Space in a robot's base is short, so electronics are stacked: a power unit of up to 140 × 78 × 32 mm is screwed to the chassis plate, and this part carries a second unit above it. That is either a 160 × 100 mm circuit board or a 0.55 kg computer, each with M3 holes 110 × 70 mm apart and in need of 6 mm of air beneath. All positions are from the middle of the lower unit, with its long side across. The plate has M4 threads at 90 mm across by 112 mm along. On one side the plate ends at a battery opening 67 mm away; on the other, at a round rim of 258 mm radius, whose centre lies 181 mm off on the battery's side. Plugs are pressed in by hand with about 50 N. Each robot takes two, 600 a year.

A bridge with two open ends lets the lower unit's leads out and air through, so the shelf is a top hat of 2 mm 5052-H32 aluminium, laser cut and bent. This alloy bends without cracking and needs no coating.

It is 92 mm wide inside, 7 mm more than the lower unit on each side, and 50 mm high, which leaves 16 mm over that unit. The feet run out to 66 mm from the middle. On the battery side that is 1 mm short of the opening. On the other, with the shelf 130 mm long, the corners lie 255 mm from the plate's centre, just inside the rim.

The crown has four 4.2 mm holes for clinched M3 standoffs, so no nut is needed underneath.

A push of 50 N in mid-span gives 50 × 94 / 4 = 1.2 N m, or 14 MPa on the 130 × 2 mm section.

The part in CadQuery (millimetres):

```python
"""Electronics shelf."""

import cadquery as cq

SIDES = (-1, 1)
CLEAR = {3: 3.4, 4: 4.5, 5: 5.5, 6: 6.6}  # clearance holes, ISO 273 medium
SHELF_T = 2
SHELF_W = 130
SHELF_L = 92
SHELF_H = 50
SHELF_FOOT = 18
SHELF_BOLTS = (90, 112)
BOARD_BOLTS = (110, 70)
STANDOFF_D = 4.2


def corners(size, x=0, y=0):
    """The four places of a rectangular bolt pattern."""
    return [(x + i * size[0] / 2, y + j * size[1] / 2) for i in SIDES for j in SIDES]


def hat(inside, height, foot, thickness, width):
    """A top-hat section across y: feet on z = 0, the crown's far side at height."""
    inner, outer = inside / 2, inside / 2 + thickness
    end = outer + foot
    half = [(inner, height - thickness), (inner, 0), (end, 0), (end, thickness), (outer, thickness), (outer, height)]

    def bends(*places):
        return lambda e: any(
            abs(abs(e.Center().y) - y) < 0.01 and abs(e.Center().z - z) < 0.01 for y, z in places
        )

    return (
        cq.Workplane("YZ")
        .polyline(half + [(-y, z) for y, z in reversed(half)])
        .close()
        .extrude(width / 2, both=True)
        .edges("|X")
        .filter(bends((outer, thickness), (inner, height - thickness)))
        .fillet(thickness)
        .edges("|X")
        .filter(bends((inner, 0), (outer, height)))
        .fillet(2 * thickness)
    )


shelf = hat(SHELF_L, SHELF_H, SHELF_FOOT, SHELF_T, SHELF_W)
for pattern, diameter in ((SHELF_BOLTS, CLEAR[4]), (BOARD_BOLTS, STANDOFF_D)):
    shelf = (
        shelf.copyWorkplane(cq.Workplane("XY", origin=(0, 0, SHELF_H)))
        .pushPoints(corners(pattern))
        .hole(diameter)
    )

result = shelf
```
